Front panel for a coffee machine, please. x is from the centreline, height from the worktop, depth inward from the front face.

It fills the front between side panels at x ±148.5, heights 39 to 396.5. A tray 252 mm wide, with a bin on it that reaches height 118, slides out through the bottom. Base and cover offer 4.2 mm screws at x ±138, depth 11.5, seats at heights 39.5 and 392; the cover has ribs at x ±50 and ±122.5, depth 4.7. A touch display centred at height 330 shows a 155 x 87 mm face, is 13.5 mm thick overall, and takes 2.9 mm screws at x ±91, heights 290 and 370.

The spout's 40 x 28 mm collar passes through and slides from height 242 down to 192, where it must stop. Behind us its plate, 56 mm wide with a felt pad, rubs on the panel and reaches 68 mm above the collar's centre and 20 mm below. In front, its cover reaches 22 mm above that centre and 42 mm below. Users pull it with 20 N. Mains inside; 20,000 a year.

The spout's plate rises to height 310, behind the lower part of the display. If both sat at the panel's back they would collide, so the display goes into a pod that stands 22 mm proud, and the plate slides past behind it. The display is screwed in from the rear and shows through a 156 x 88 mm window.

The slot for the collar is 40.5 mm wide and 78 mm high: 28 for the collar and 50 of travel, so its ends are the stops. The panel around it stays smooth inside for the felt.

The slot must also be shut below a raised spout. A plate that reaches only 20 mm below the collar's centre then ends at height 222 and the cover at 200, but the slot runs down to 178, so a finger can get in toward the moving brew unit. The plate's designer is therefore asked to take it 68 mm below the centre too, to height 174; the shorter plate must not be fitted. The rib at height 166 stops at the upright ribs at x ±34 to let the plate pass. With the spout down, the plate ends at height 124, clear of the rib over the tray's opening, which ends at 122.2.

The tray's opening is 254 mm wide and ends at height 120. It leaves two legs only 21 mm wide, so flanges 20 mm deep turn each into a channel, and 16 mm ribs frame the spout against the 20 N pull. Flame-retardant ABS, 2.5 mm thick, suits a show face near mains. Tabs slip in front of the cover's ribs, and lugs cored by slides take the four screws.

CAD program (CadQuery, mm):

```python
"""Fascia. x is from the centreline, y is the height from the worktop, and +z points inward from the front face."""

import cadquery as cq

WALL, DRAFT, PLAY = 2.5, 0.6, 0.3
PILOT = {2.2: 1.7, 2.9: 2.3, 3.5: 2.8, 4.2: 3.3}  # holes for thread-forming screws
HALF = 151
RIM = 39
SEAM = 396.5
TOP = 403
PANEL = HALF - WALL - PLAY
TOP_TABS = (-122.5, -50, 50, 122.5)
LUG_IN, LUG_X = 11.5, (-138, 138)  # each panel is screwed to base and cover
TAB_HIGH = (SEAM - 6, TOP - WALL - 0.2)
CHASSIS_Z = (12, 392)
LUG_SEATS = [(RIM + 0.5, 1), (CHASSIS_Z[1], -1)]  # height, and the way that the screw points
TRAY_HALF = 126
BIN_TOP = 118
POD_Z, POD_DEPTH, DISPLAY_SCREWS = 330, 22, [(x, z) for x in (-91, 91) for z in (-40, 40)]
SPOUT_Z = 242
SPOUT_TRAVEL = 50
COLLAR = (40, 28)


def grow(profile, z, taper=DRAFT):
    """Extrudes from z[0] to z[1], narrowing on the way."""
    solid = profile.extrude(abs(z[1] - z[0]), taper=taper)
    if z[1] < z[0]:
        solid = solid.mirror("XY")
    return solid.translate((0, 0, z[0]))


def span(size, centre=0):
    return centre - size / 2, centre + size / 2


def pad(x, y, z, r=0, taper=DRAFT):
    outline = cq.Sketch().rect(abs(x[1] - x[0]), abs(y[1] - y[0]))
    if r:
        outline = outline.vertices().fillet(r).reset()
    profile = cq.Workplane("XY", origin=(sum(x) / 2, sum(y) / 2, 0)).placeSketch(outline)
    return grow(profile, z, taper)


def block(x, y, z, r=0):
    return pad(x, y, z, r, taper=0)


def post(points, d, z):
    return grow(cq.Workplane("XY").pushPoints(points).circle(d / 2), z)


def lug_cores(x, seat, way):
    """A flat seat, a pilot hole, and a pocket that keeps the show face from sinking."""
    root = WALL + 0.2
    up = cq.Plane(origin=(x, seat, 0), xDir=(-way, 0, 0), normal=(0, way, 0))
    flat = cq.Workplane(up).moveTo(0, (root + LUG_IN + 6) / 2).rect(11, LUG_IN + 6 - root).extrude(-60)
    pocket = cq.Workplane(up).moveTo(0, (root + 8) / 2).rect(5.6, 7.6 - root).extrude(14.5, taper=DRAFT)
    pilot = cq.Workplane(up).moveTo(0, LUG_IN).circle((PILOT[4.2] + 0.15) / 2).extrude(14.5, taper=DRAFT)
    return flat, pocket, pilot


body = block(span(2 * PANEL), (RIM, SEAM), (0, WALL))
body = body.cut(block(span(2 * TRAY_HALF + 2), (0, BIN_TOP + 2), (0, WALL), 4))

# plain tabs for the cover
for u in TOP_TABS:
    body = body.union(block(span(8, u), TAB_HIGH, (WALL, WALL + 2)))

for seat, way in LUG_SEATS:
    for x in LUG_X:
        body = body.union(pad(span(9, x), (seat - way * 0.4, seat + way * 17), (1.5, LUG_IN + 4.5)))
        for core in lug_cores(x, seat, way):
            body = body.cut(core)

for side in (-1, 1):  # flanges make channels of the legs; ribs carry the spout
    body = (
        body
        .union(pad((side * PANEL, side * (PANEL - 2)), (RIM + 1, SEAM - 6), (WALL, WALL + 20)))
        .union(pad(span(1.8, side * (TRAY_HALF + 2.2)), (RIM + 1, BIN_TOP + 4), (WALL, WALL + 20)))
        .union(pad(span(1.6, side * 34), (BIN_TOP + 3.2, POD_Z - 64), (WALL, WALL + 16)))
        .union(pad((side * 33.5, side * (PANEL - 1)), span(1.6, POD_Z - 64.5), (WALL, WALL + 16)))
        # stops at the upright rib, to let the spout's plate pass
        .union(pad((side * 33.5, side * (PANEL - 1)), span(1.6, SPOUT_Z - SPOUT_TRAVEL - 26), (WALL, WALL + 16)))
    )
body = body.union(pad(span(2 * PANEL - 2), span(1.6, BIN_TOP + 3.4), (WALL, WALL + 16)))

body = (
    body
    .union(pad(span(220), span(120, POD_Z), (0, -POD_DEPTH), 12, taper=6))
    .cut(pad(span(215.5), span(115.5, POD_Z), (WALL, WALL - POD_DEPTH), 10, taper=6))
    .cut(block(span(156), span(88, POD_Z), (0, -POD_DEPTH), 2))
)

# bosses with pilot holes from the tip
screws = [(x, POD_Z + z) for x, z in DISPLAY_SCREWS]
root, tip = WALL - POD_DEPTH, WALL - POD_DEPTH + 9
body = body.union(post(screws, 2 * 2.9 + 0.8, (root, tip)))
body = body.cut(post(screws, PILOT[2.9] + 0.15, (tip, root)))

body = body.cut(
    block(span(COLLAR[0] + 0.5), span(COLLAR[1] + SPOUT_TRAVEL, SPOUT_Z - SPOUT_TRAVEL / 2), (0, WALL), 3)
)

result = body
```
